Each powered door of the robot has a gear motor in line with its upright shaft, joined to it by a coupling. This bracket holds the motor over the coupling.

Datum: the shaft's axis, at the face of the bearing block on which the bracket stands; z along the shaft toward the motor, x to the rear.

- Block: two M3 threads at x 34, y ±8.5.
- Coupling: 23 mm across, from z 2 to 33. It is rigid sideways, so the motor must be able to find its own centre at assembly.
- Motor: 24 mm across, 105 g, face at z 39. Two M3 threads 17 mm apart in y, and a centring boss 7 mm across and 2.5 high.
- Cabinet wall 14 mm from the axis on one side, outer skin 18.5 mm on the other. The wall's front edge is bent toward the skin, with an inner radius of 3 mm and its inner face at x -13.

The coupling slips at 1 N m, which is the most the bracket feels. Dry, indoors. With four doors a robot, make 8,000 a year.

A Z of 2 mm steel is enough: foot, riser and motor plate, cut by laser, bent twice and zinc plated.

The riser stands 15 mm from the axis and so clears the coupling by 3.5 mm. The bracket is 26 mm wide, which leaves 1 mm to the cabinet wall. The motor plate ends at x -11, 2 mm short of the wall's bent edge, and its corner clears the bend by 0.8 mm. The motor plate's outer face is at z 39, and its 7.2 mm hole takes the centring boss.

The slip torque twists the riser. A strip 26 x 2 mm sees 1,000 / (26 x 2² / 3) = 29 MPa and turns about 0.3 degrees over its 31 mm, so no gussets are needed.

The coupling can't take an offset, so the foot's holes are 3.8 mm for M3 screws. The motor is screwed to the plate first. The coupling then centres it, and the foot is tightened last.

The model, in CadQuery:

```python
"""Motor bracket. Stands on the bearing block, and holds the motor over the coupling. Its foot is screwed tight last, when the coupling has centred the motor.
Here z 0 is the block's far face, 10 mm below the brief's datum."""

import cadquery as cq

PLATE_T = 2
BLOCK_H = 83
BLOCK_T = 10
BLOCK_TAP = (34, 8.5)
MOTOR_H = 132
MOTOR_SCREW_PITCH = 17
MOTOR_PILOT = 7.2
MOTOR_BRACKET_W, MOTOR_RISER = 26, 15

MOTOR_SCREWS, BLOCK_TAPS = [(0, s * MOTOR_SCREW_PITCH / 2) for s in (1, -1)], [(BLOCK_TAP[0], s * BLOCK_TAP[1]) for s in (1, -1)]

t, width, top = PLATE_T, MOTOR_BRACKET_W, MOTOR_H - BLOCK_H

# The bent sheet from the side: foot, riser and motor plate, with inner bend radius t
bracket = (
    cq.Workplane("XZ")
    .moveTo(BLOCK_TAP[0] + 7, BLOCK_T)
    .lineTo(MOTOR_RISER + 2 * t, BLOCK_T)
    .tangentArcPoint((MOTOR_RISER, BLOCK_T + 2 * t), relative=False)
    .lineTo(MOTOR_RISER, top - 2 * t)
    .tangentArcPoint((MOTOR_RISER - t, top - t), relative=False)
    .lineTo(-t - 9, top - t)
    .lineTo(-t - 9, top)
    .lineTo(MOTOR_RISER - t, top)
    .tangentArcPoint((MOTOR_RISER + t, top - 2 * t), relative=False)
    .lineTo(MOTOR_RISER + t, BLOCK_T + 2 * t)
    .tangentArcPoint((MOTOR_RISER + 2 * t, BLOCK_T + t), relative=False)
    .lineTo(BLOCK_TAP[0] + 7, BLOCK_T + t)
    .close()
    .extrude(width / 2, both=True)
)

# Screw holes in the foot, then the motor's screw holes and pilot
bracket = (
    bracket
    .copyWorkplane(cq.Workplane("XY", origin=(0, 0, top)))
    .pushPoints(BLOCK_TAPS).hole(3.8)
    .pushPoints(MOTOR_SCREWS).hole(3.4)
    .pushPoints([(0, 0)]).hole(MOTOR_PILOT)
)

result = bracket
```
